Job: hold a wheel's stub axle under the frame of a livestock scale. Each of the two axles has a pair of brackets, so 600 a year.

- The axle is 20 mm round steel, welded in, with its axis 35 mm below the flat underside of a 40 mm wide steel rail. The brackets are welded to that underside.
- The two brackets' middles are 28 mm apart along the axle. The wheel's middle lies 31.5 mm beyond the inner one.
- The wheel's washer starts 3 mm beyond the inner bracket's middle.
- A stepping animal loads the wheel with 3,500 N. That pushes the inner bracket up with 7,440 N and pulls the outer one down with 3,940 N. Allow 1.5 times.

Nothing limits its length along the rail. Expect mud, hosing and rough yards.

The pair works as a lever: one bracket is pushed into the rail and the other is pulled off it. One shape should serve both. The washer leaves 3 mm on one side of the middle, which allows a 6 mm plate.

I laser-cut it from S235. The top is 80 mm long, for a long weld under the rail: 7,440 / (80 × 6) = 16 MPa in the plate there. Below, it closes round the axle with a 16 mm radius. The outer bracket hangs on the two strips beside the hole, 5.85 mm wide each: 3,940 / (2 × 5.85 × 6) = 56 MPa, or 84 at 1.5 times the load.

The hole is 20.3 mm, so that the axle slides through both plates before it is welded.

The part in CadQuery (millimetres):

```python
"""Wheel bracket."""

import cadquery as cq

PLATE = 6
TUBE = 40
LOW_RAIL_Z = 130
WHEEL_D = 150
AXLE_D = 20

top = LOW_RAIL_Z - (TUBE + WHEEL_D) / 2

result = (
    cq.Workplane("XY", origin=(0, AXLE_D / 2, 0))
    .box(80, top - AXLE_D / 2, PLATE, centered=(True, False, True))
    .edges("|Z")
    .fillet(2)
    .union(cq.Workplane("XY").cylinder(PLATE, AXLE_D / 2 + PLATE))
    .cut(cq.Workplane("XY").cylinder(PLATE, (AXLE_D + 0.3) / 2))
)
```
